Driven by a gear, this wheel carries a small robot and turns a brick axle that a child plugs in from the side; millimetres outward from the robot's centre plane. It runs in greased bores of 5.9 (13 to 19.1) and 6.5 (36.2 to 44), meshes at 18 mm centres with a 30-tooth gear of module 0.6 and 20° (19.5 to 24.1), whose 6.4 mm hub reaches 27, and turns at the same speed. A tyre sits from 28 to 35.6, with a 33.2 mm bore and a groove 2 wide and 1.2 deep, crossed by six 3 mm bridges; the brick axle is a 4.8 mm cross with 1.82 mm arms. Torque reaches 0.09 N m, the tyre bears 57 N for some seconds, and 100,000 are needed a year for indoor use.

Torque passes from gear to tyre and brick axle, and every joint on that way could slip. So stub, gear, drum, rim and socket are one moulding, in acetal, which runs well in greased plastic bores.

Equal speeds ask for 30 teeth here too. They carry 90 / 9 = 10 N, about 10 MPa at the root. A hollow drum joins the gear to a 1.6 mm web, and it starts 1 mm beyond the other gear. The rim is 34 mm across, so the tyre sits stretched; a notched rib, as wide as its groove but only 0.8 mm high, takes the bridges in its notches and drives it.

The stub is 5.6 mm and the journal 6.2 mm, each with 0.3 mm play. Shoulders leave 0.2 mm of end float either way. The cross socket is 7.4 mm deep inside the journal. Small ribs in it narrow one of the two slots to 1.76 mm and grip the axle by 0.03 mm a side. At the cross's tips only 0.7 mm of wall remains, the part's thinnest wall.

CAD program (FreeCAD, mm):

```python
"""Wheel. Stub, gear, drum, web, rim and axle socket in one; only the socket shows."""

import math
import FreeCAD as App
import Part
from FreeCAD import Vector

DRAFT = 0.6
SLOPE = math.tan(math.radians(DRAFT))
PLAY = 0.2  # the wheel's end float, either way
HALF = 44
PIN_LONG = 7.8
CROSS_D, CROSS_ARM, CROSS_DEEP = 4.8, 1.85, 7.4
CROSS_GRIP = 1.76  # between the ribs that grip an axle's 1.82 arms
PANEL_IN = HALF - PIN_LONG
JOURNAL_D, JOURNAL_END = 6.2, 43.7
STUB_D = 5.6
STUB_END = 12.8
TYRE_FROM = 28
TYRE_TO = 35.6
RIM_R = 17
RIB_W = 2
RIB_H = 0.8
TYRE_X = (TYRE_FROM + TYRE_TO) / 2
MODULE, TEETH, BACKLASH, GEAR_FROM, GEAR_W, WEB = 0.6, 30, 0.12, 19.3, 5.8, 1.6
Z = Vector(0, 0, 1)


def turned(profile):
    """Revolves a profile of (radius, height) about the z axis."""
    points = [Vector(r, 0, z) for r, z in profile]
    return Part.Face(Part.makePolygon(points + points[:1])).revolve(Vector(), Z, 360)


def post(d, start, end):
    """Round posts or cored holes, d across at start."""
    return Part.makeCone(d / 2, d / 2 - SLOPE * (end - start), end - start, Vector(0, 0, start))


def gear_outline(phase):
    """Involute spur gear, 20 degrees; phase is the first tooth's angle from +x, in pitches."""
    pitch_r = MODULE * TEETH / 2
    base_r, root_r, tip_r = pitch_r * math.cos(math.radians(20)), pitch_r - 1.25 * MODULE, pitch_r + MODULE
    involute = lambda r: math.tan(a := math.acos(min(base_r / r, 1))) - a
    half = lambda r: (math.pi * MODULE - BACKLASH) / (4 * pitch_r) + involute(pitch_r) - involute(r)
    at = lambda r, a: Vector(r * math.cos(a), r * math.sin(a), GEAR_FROM)
    step = 2 * math.pi / TEETH
    edges = []
    for k in range(TEETH):
        mid = (k + phase) * step
        root_1, base_1, pitch_1, tip_1 = [at(r, mid - half(r)) for r in (root_r, base_r, pitch_r, tip_r)]
        root_2, base_2, pitch_2, tip_2 = [at(r, mid + half(r)) for r in (root_r, base_r, pitch_r, tip_r)]
        edges += [
            Part.LineSegment(root_1, base_1).toShape(),
            Part.Arc(base_1, pitch_1, tip_1).toShape(),
            Part.LineSegment(tip_1, tip_2).toShape(),
            Part.Arc(tip_2, pitch_2, base_2).toShape(),
            Part.LineSegment(base_2, root_2).toShape(),
            Part.LineSegment(root_2, at(root_r, mid + step - half(root_r))).toShape(),
        ]
    return Part.Face(Part.Wire(edges))


def rim_rib():
    """The notched rib that snaps into the tyre's groove and drives it."""
    low = TYRE_X - RIB_W / 2
    rib = Part.makeCylinder(RIM_R + RIB_H, RIB_W, Vector(0, 0, low))
    notch = Part.makeBox(2, 3, RIB_W, Vector(RIM_R, -1.5, low))
    for k in range(6):
        rib = rib.cut(notch.rotated(Vector(), Z, 60 * k))
    return rib.cut(Part.makeCylinder(RIM_R - 0.5, TYRE_TO - TYRE_FROM, Vector(0, 0, TYRE_FROM)))


def cross_socket():
    """Technic cross-axle socket."""
    floor = JOURNAL_END - CROSS_DEEP
    long = 2 * CROSS_D  # the arms are trimmed to CROSS_D by the round
    cross = Part.makeBox(long, CROSS_ARM, CROSS_DEEP, Vector(-long / 2, -CROSS_ARM / 2, floor))
    cross = cross.fuse(Part.makeBox(CROSS_ARM, long, CROSS_DEEP, Vector(-CROSS_ARM / 2, -long / 2, floor)))
    cross = cross.common(Part.makeCylinder(CROSS_D / 2, CROSS_DEEP, Vector(0, 0, floor)).rotated(Vector(), Z, 45))
    for x in (-1, 1):  # ribs that grip the axle
        for y in (-1, 1):
            spot = Vector(x * (CROSS_D - 1.4) / 2, y * (CROSS_GRIP + 0.6) / 2, floor)
            cross = cross.cut(Part.makeCylinder(0.3, CROSS_DEEP, spot))
    return cross.removeSplitter()


stub, journal, drum, shoulder = STUB_D / 2, JOURNAL_D / 2, MODULE * (TEETH / 2 + 1) + 0.1, PANEL_IN - PLAY
gear_to, web_from, web_to, rim_in = GEAR_FROM + GEAR_W, TYRE_X - WEB / 2, TYRE_X + WEB / 2, RIM_R - WEB

wheel = gear_outline(0).extrude(Vector(0, 0, GEAR_W))
wheel = wheel.fuse(turned([(0, gear_to), (drum, gear_to), (drum + 0.1, web_from), (rim_in, web_from), (rim_in + 0.1, TYRE_FROM), (RIM_R, TYRE_FROM),
                           (RIM_R, TYRE_TO), (rim_in + 0.1, TYRE_TO), (rim_in, web_to), (0, web_to)]))
wheel = wheel.fuse(rim_rib())
wheel = wheel.cut(turned([(0, GEAR_FROM + WEB), (6.6, GEAR_FROM + WEB), (6.7, gear_to + 0.5), (drum - WEB, gear_to + 2.2),
                          (drum - WEB + 0.1, web_to), (0, web_to)]))
wheel = wheel.fuse(turned([(0, STUB_END), (stub - 0.4, STUB_END), (stub, STUB_END + 0.4), (stub, GEAR_FROM + WEB), (4.2, GEAR_FROM + WEB),
                           (4, shoulder), (journal, shoulder), (journal, JOURNAL_END - 0.15), (journal - 0.15, JOURNAL_END), (0, JOURNAL_END)]))
wheel = wheel.cut(post(3.2, STUB_END, JOURNAL_END - CROSS_DEEP - WEB))
for k in range(6):
    angle = math.radians(30 + 60 * k)
    spot = Vector((drum + rim_in) / 2 * math.cos(angle), (drum + rim_in) / 2 * math.sin(angle), web_from)
    wheel = wheel.cut(Part.makeCylinder(1.5, web_to - web_from, spot))
wheel = wheel.cut(cross_socket())
wheel = wheel.cut(turned([(0, JOURNAL_END), (CROSS_D / 2 - 0.3, JOURNAL_END), (1.2, JOURNAL_END - 0.6), (0, JOURNAL_END - 0.6)]))

result = wheel.removeSplitter()
Part.show(result)
```
